The upper blade of a 3 m sheet shear is set to a gap of 0.07 mm from the lower one. Behind each of its 25 fixing screws lies a packing piece, which sets the gap at that point.

Measured from the screw's axis:
- The blade's seat runs from 22 mm below to 25 mm above. Its floor lies 10.57 mm behind the lower blade's face, and the blade is 10 mm thick.
- The screw is M8.
- An M12 jack screw, 25 mm to the side, must press on the blade itself.
- Cutting takes 6.1 kN; the blade's sideways thrust is a part of that.
- The fitter must be able to swap in a thinner or thicker piece of the same outline.
- The shop is unheated and damp in winter, and the piece stays in place for years.
- 2,500 a year.

The thickness follows from the seat: 10.57 - 10 - 0.07 = 0.5 mm. A thinner piece opens the gap at that screw and a thicker one closes it.

I cut it by laser from stainless shim stock. The stock is rolled to close thickness, so the faces need no machining, and one outline serves every thickness. The laser does leave a burr round the outline and the hole, and a burr of only 0.02 mm would take up over a quarter of the gap. So the edges are stoned flush on both faces before the shim goes in. Plain steel would rust in a damp shop, and rust under the blade would shift a gap of 0.07 mm.

The piece is 44 mm high, so it backs most of the blade's height and ends flush with the seat's lower edge. It is 30 mm wide. The jack screw's hole starts 19 mm from the axis, which leaves 4 mm between them. A 9 mm hole hangs the shim on the M8 screw while the blade is offered up.

Pressure is low. The tightened M8 screw clamps the shim with about 16 kN, and even with the full 6.1 kN of the cut on top, one shim bears 22,100 / 1,256 mm² = 18 MPa on average. Soft stainless yields at about 200 MPa.

The part in CadQuery (millimetres):

```python
"""Blade shim. One lies behind each screw of the upper blade; a thinner one opens the gap there, a thicker one closes it."""

import cadquery as cq

CLEAR = {4: 4.5, 5: 5.5, 6: 6.6, 8: 9, 10: 11, 12: 13.5, 16: 17.5}
SHIM_T, BLADE_SHIM = 0.5, (30, 44)

result = cq.Workplane("XZ").rect(*BLADE_SHIM).circle(CLEAR[8] / 2).extrude(SHIM_T)
```
